To throw off sixteen tips, the user of a hand-held pipette pulls this lever into the grip with the lower fingers, using 20 N at most. It turns 10.5° on a 2 mm pin between housing bosses 14.8 mm apart, and presses two stripper posts down 4.2 mm against 33 N in all; they stand 22.5 mm behind the pin, tops 0.2 mm above its centre, each 1.4 mm thick and centred 5.9 mm from the middle plane, and hoses pass between them. The grip leans 22° toward the pin, and its front lies 55.2 mm behind the pin, square to the grip; measured along the grip from the pin, the foot's upper wall lies at 12.6 to 14.6 mm, stop ribs at 21 mm, the fingers at 48.6 mm and the top of the 15 mm wide opening at 56.9 mm, while the opening also runs through the foot's wall to 36.9 mm behind the pin; 3,000 a year.

The positions of fingers and posts give a ratio of 48.6 / 22.5 = 2.16, so 33 N at the posts takes 15 N at the fingers, inside the 20 N allowed.

Acetal slides on the pin and on the posts without grease, and one moulding combines blade, shoe and arms. The blade is 14.4 mm wide and hollow from behind, with walls of about 2 mm. Where the fingers press, its face starts 9 mm outside the grip and ends about 1 mm outside, so they are not drawn into the opening. The shoe at its foot fills the opening in the foot's upper wall.

Two arms run forward to the pin and leave the middle free for the hoses. They are plates on edge, about 1.5 mm thick but over 20 mm deep at the posts. There they thicken to 2 mm, to cover the posts' full 1.4 mm. A 3 mm radius lets each arm roll on its post as the lever turns. The pin holes are 2.2 mm.

CAD program (CadQuery, mm):

```python
"""Ejector lever: blade, shoe, and two arms that reach forward to the pivot.

In the grip's axes: x forward and square to the grip, y up along it, z across. The origin lies on the outside
of the foot's upper wall, 4.3 mm behind the grip's front; the pin is at x 59.5, y -14.6.
"""

import cadquery as cq

WALL = 2
HALF = 12.5
CROTCH = (47.5, 49.3)
LEAN = 22
CHANNELS = 16
PITCH = 4.5
FIRST = 41
ROW = [FIRST + PITCH * k for k in range(CHANNELS)]
MIDDLE = (ROW[0] + ROW[-1]) / 2
EJECT_PIVOT = (MIDDLE + 5 * PITCH, 13.5)
EJECT_HUB = 3.4
POST_HIGH = 13.7
EJECT_PIN = 2
LEVER_HALF, LEVER_TOP, LEVER_BACK, LEVER_FRONT, LEVER_SHOE = 7.2, 42, 2.8, 13.5, 22.3
GRIP = cq.Location((*CROTCH, 0), (0, 0, 1), -LEAN)


def flat(x, y):
    """A point of the instrument in the grip's axes."""
    return (GRIP.inverse * cq.Location((x, y, 0))).toTuple()[0][:2]


def up(y):
    """A workplane at height y that looks up the grip."""
    return cq.Workplane(cq.Plane((0, y, 0), (1, 0, 0), (0, 1, 0)))


def crowned(back, front, half):
    """A section with a rounded front."""
    return (
        cq.Sketch()
        .segment((front - 2.3, half), (back, half))
        .segment((back, half), (back, -half))
        .segment((back, -half), (front - 2.3, -half))
        .arc((front - 2.3, -half), (front, 0), (front - 2.3, half))
        .assemble()
        .vertices(">X")
        .fillet(1.2)
    )


def lever_hollow():
    blade = up(-1.9).placeSketch(crowned(-6, LEVER_FRONT - WALL, LEVER_HALF - WALL)).extrude(LEVER_TOP, taper=0.6)
    down = cq.Workplane("XZ", origin=(0, -1.9, 0))
    arms = down.center(32, 0).rect(76, 2 * (LEVER_HALF - 1.6)).extrude(25, taper=-0.6)
    # the arms are thicker over the stripper's posts
    post = flat(MIDDLE, POST_HIGH)[0]
    pads = (
        cq.Workplane("XZ", origin=(0, -1.9, 0))
        .pushPoints([(post, side * LEVER_HALF) for side in (-1, 1)])
        .rect(8, 4.5)
        .extrude(25, taper=0.6)
    )
    return blade.union(arms.cut(pads))


x, y = EJECT_PIVOT
pivot, under = flat(x, y), -WALL - 0.08
nose, waist, chin = (flat(*p) for p in ((MIDDLE - 1.6, POST_HIGH), (x - 9, POST_HIGH), (x - 1.3, y + 0.4 - EJECT_HUB)))
outline = [
    (LEVER_BACK + 1.5, LEVER_TOP), (LEVER_BACK, LEVER_TOP - 6), (LEVER_BACK, -7), nose, waist, chin,
    (pivot[0] + 1.3, pivot[1] + EJECT_HUB - 0.4), (36, under),
    (LEVER_SHOE + 1, under), (LEVER_SHOE + 1, 0), (LEVER_FRONT + 1, 0), (LEVER_FRONT + 1, LEVER_TOP),
]
side = cq.Sketch().polygon(outline + outline[:1]).vertices("<Y").fillet(3)

lever = cq.Workplane("XY").placeSketch(side).extrude(LEVER_HALF, both=True, taper=0.6)
lever = lever.union(cq.Workplane("XY").moveTo(*pivot).circle(EJECT_HUB).extrude(LEVER_HALF, both=True))
for low, front in ((-0.1, LEVER_FRONT), (under - 0.08, LEVER_SHOE)):
    x0, x1 = front - 4, LEVER_SHOE + 2
    waste = up(low).moveTo((x0 + x1) / 2, 0).rect(x1 - x0, 18).extrude(LEVER_TOP + 3)
    keep = up(low).placeSketch(crowned(0, front, LEVER_HALF)).extrude(LEVER_TOP + 3)
    lever = lever.cut(waste.cut(keep))
lever = lever.cut(lever_hollow())
lever = lever.cut(cq.Workplane("XY").moveTo(*pivot).circle(EJECT_PIN / 2 + 0.1).extrude(HALF, both=True))

result = lever
```
